- Carries a drone's outrunner motor, closes the sealed pod below and cools the speed controller in it.
- Datum: motor axis, z up.
- Pod: 66.6 mm bore, rim at z 8.5, O-ring cord 1.5 mm; four M3 screws from below at radius 29.5, 45° off the x axis, reaching z 14.
- Controller: 64 mm board against z 5.5, three M2.5 screws at radius 28.5 and 70, 180 and 290° from x, a 1 mm thermal pad up to 51 mm across. Its two supply wires are soldered in at x -27.6, y ±6.6. Three 3.5 mm phase leads pass up at x 18, y 0 and ±12, with seals for 5 mm holes.
- Stator: bore 22.05 mm, z 22.5 to 32.5.
- Rotor: 8 mm shaft in two 8 x 16 x 5 bearings with rubber seals, which keep rain out of the pod, at z 10 to 15 and 28 to 33, with a 0.9 mm wave washer under the upper one. Its 68 mm bell starts at z 19.5 and blows air down.
- Loads: 50 N up, 1.3 N m; about 33 W of motor heat.
- Rain, up to 45 °C. 800 a year.

One piece of 6061 does the holding, sealing and cooling, so heat crosses no extra joint. Tower and both bearing seats are turned in one chucking to keep them in line, the lower seat by back-boring through the 13.5 mm bore. The lower bearing goes in from below against a shoulder, so thrust pushes it home. The stator is bonded on the 22 mm tower; 1.3 N m makes only 0.17 MPa in that bond.

The 66.4 mm pilot carries the O-ring in a groove of 64.3 mm root, which squeezes it by about a quarter. Screw holes are blind, so water can't follow the threads into the pod.

Above the floor a trough is milled round the tower, with lobes left for the screws. Air from the bell leaves between the lobes, through most of the 36 slots, 4 mm wide, in the 72 mm ring. Below, a 0.8 mm recess squeezes the thermal pad by 0.2 mm, and milled reliefs keep metal off the board's live copper.

The part in CadQuery (millimetres):

```python
"""Motor base."""

import math
import cadquery as cq

ARM_ANGLES = (-45, 45, 135, 225)  # of the pod's four screws, from x
PITCH = {2.5: 0.45, 3: 0.5}
EDGE = 0.4  # lead-in chamfers
ORING_GROOVE_W = 2
POD_BORE = 66.6
POD_TOP = 8.5
POST_R = 29.5
POST_D = 7.4
RING_D, RING_TOP, RING_BORE, RING_FLOOR, BASE_BOTTOM = 72, 19, 69, 9.8, 5.5
PILOT_PLAY = 0.2
POD_GROOVE_D = 64.3
FINS, FIN_SLOT, FIN_TOP, FIN_ROOT_R = 36, 4, 15, 33.5
TOWER_D, TOWER_FOOT_D, TOWER_BORE, TOWER_TOP = 22, 24, 13.5, 33
PAD_D = 52
PAD_RECESS = 0.8
BEARING_D = 16
BEARING_W = 5
LOWER_BEARING_Z = 10
WAVE_H = 0.9
SEAT_FIT = 0.01
BOND_GAP = 0.03
STATOR_Z = 22.5
ESC_SCREW_R = 28.5
ESC_SCREW_ANGLES = (70, 180, 290)
PHASE_HOLES = ((18, -12), (18, 0), (18, 12))
ESC_INLET = (-27.6, 6.6)  # the two supply wires
ESC_TAP, ESC_LOBE_W = 4.5, 5  # its screws' holes are blind
PHASE_WAY_D, RELIEF_D, RELIEF_Z = 5, 5, BASE_BOTTOM + 2.3
PAD_WAYS, PAD_WAY_R, PAD_WAY_W = ((-30, 60), (85, 35), (150, 15), (195, 15), (240, 35)), 27.2, 8  # start and sweep: they clear the board's live copper, and leave a wall to the O-ring's groove


def polar(r, degrees):
    return r * math.cos(math.radians(degrees)), r * math.sin(math.radians(degrees))


def level(z):
    return cq.Workplane("XY", origin=(0, 0, z))


def drill(body, d, depth, points):
    """Holes that go up from the base's bottom."""
    return body.cut(level(BASE_BOTTOM).pushPoints(points).circle(d / 2).extrude(depth))


def tap_blind(body, d, depth, points):
    body = drill(body, d, depth, points)
    return drill(body, d - PITCH[d], depth + 3 * PITCH[d], points)


POSTS = [polar(POST_R, a) for a in ARM_ANGLES]
ESC_SCREWS = [polar(ESC_SCREW_R, a) for a in ESC_SCREW_ANGLES]
ESC_INLETS = [(ESC_INLET[0], side * ESC_INLET[1]) for side in (1, -1)]
UPPER_BEARING_Z = TOWER_TOP - BEARING_W
LOWER_SHOULDER, UPPER_SHOULDER = LOWER_BEARING_Z + BEARING_W, UPPER_BEARING_Z - WAVE_H


def lobe(r, angle, width):
    """The material round a screw, out to the ring's wall."""
    return (
        level(RING_FLOOR)
        .center(r + POST_D / 2, 0)
        .slot2D(POST_D + width, width)
        .extrude(RING_TOP - RING_FLOOR)
        .rotate((0, 0, 0), (0, 0, 1), angle)
    )


def base_trough():
    """The air space round the tower, between the lobes for the pod's and the controller's screws."""
    trough = level(RING_FLOOR).circle(RING_BORE / 2).circle(TOWER_FOOT_D / 2).extrude(RING_TOP - RING_FLOOR)
    for a in ARM_ANGLES:
        trough = trough.cut(lobe(POST_R, a, POST_D - 0.4))
    for a in ESC_SCREW_ANGLES:
        trough = trough.cut(lobe(ESC_SCREW_R, a, ESC_LOBE_W))
    return (
        trough.edges("|Z")
        .filter(lambda e: math.hypot(e.Center().x, e.Center().y) > RING_BORE / 2 - 0.01 and abs(e.Center().y) > 0.01)
        .fillet(3.2)
    )


def pad_way(start, sweep):
    """A round-ended slot along an arc about z."""
    end, middle = start + sweep, start + sweep / 2
    inner, outer = PAD_WAY_R - PAD_WAY_W / 2, PAD_WAY_R + PAD_WAY_W / 2

    def tip(angle, way):
        x, y = polar(PAD_WAY_R, angle)
        dx, dy = polar(PAD_WAY_W / 2, angle + way * 90)
        return x + dx, y + dy

    return (
        level(BASE_BOTTOM)
        .moveTo(*polar(outer, start))
        .threePointArc(polar(outer, middle), polar(outer, end))
        .threePointArc(tip(end, 1), polar(inner, end))
        .threePointArc(polar(inner, middle), polar(inner, start))
        .threePointArc(tip(start, -1), polar(outer, start))
        .close()
        .extrude(PAD_RECESS)
    )


def base_profiles():
    """From the top: tower and rim, and the upper seat. From below: the pilot, and the recess with the lower seat."""
    tower, foot, rim, pilot = TOWER_D / 2, TOWER_FOOT_D / 2, RING_D / 2, (POD_BORE - PILOT_PLAY) / 2
    tight, easy, way, pad = (BEARING_D - SEAT_FIT) / 2, (BEARING_D + BOND_GAP) / 2, TOWER_BORE / 2, BASE_BOTTOM + PAD_RECESS
    return ([(tower - EDGE, TOWER_TOP), (tower, TOWER_TOP - EDGE), (tower, STATOR_Z), (foot, STATOR_Z), (foot, RING_TOP), (rim - 0.7, RING_TOP), (rim, RING_TOP - 2), (rim, POD_TOP)],
            [(easy + EDGE, TOWER_TOP), (easy, TOWER_TOP - EDGE), (easy, UPPER_SHOULDER), (way, UPPER_SHOULDER), (way, LOWER_SHOULDER)],
            [(pilot - EDGE, BASE_BOTTOM), (pilot, BASE_BOTTOM + EDGE), (pilot, POD_TOP)],
            [(PAD_D / 2, BASE_BOTTOM), (PAD_D / 2, pad), (tight + EDGE, pad), (tight, pad + EDGE), (tight, LOWER_SHOULDER)])


BASE_TAP = 9.5
POD_GROOVE = (POD_TOP - ORING_GROOVE_W, POD_TOP)


def make_motor_base():
    """The red finned ring: bearing tower, air outlet and the controller's heat sink in one."""
    tower, upper_seat, pilot, lower_seat = base_profiles()
    base = (
        cq.Workplane("XZ")
        .polyline([*tower, *reversed(pilot), *lower_seat, *reversed(upper_seat)])
        .close()
        .revolve(360, (0, 0, 0), (0, 1, 0))
    )
    base = base.cut(level(POD_GROOVE[0]).circle(RING_D / 2).circle(POD_GROOVE_D / 2).extrude(ORING_GROOVE_W))
    base = base.cut(base_trough())
    base = base.cut(
        level(POD_TOP)
        .polarArray(FIN_ROOT_R + FIN_SLOT, 0, 360, FINS)
        .slot2D(2 * FIN_SLOT, FIN_SLOT)
        .extrude(FIN_TOP - POD_TOP)
    )
    for start, sweep in PAD_WAYS:
        base = base.cut(pad_way(start, sweep))
    base = tap_blind(base, 3, BASE_TAP, POSTS)
    base = tap_blind(base, 2.5, ESC_TAP, ESC_SCREWS)
    base = drill(base, PHASE_WAY_D, RING_FLOOR - BASE_BOTTOM, PHASE_HOLES)
    base = drill(base, RELIEF_D, RELIEF_Z - BASE_BOTTOM, ESC_INLETS)  # over the soldered wire ends
    return base


result = make_motor_base()
```
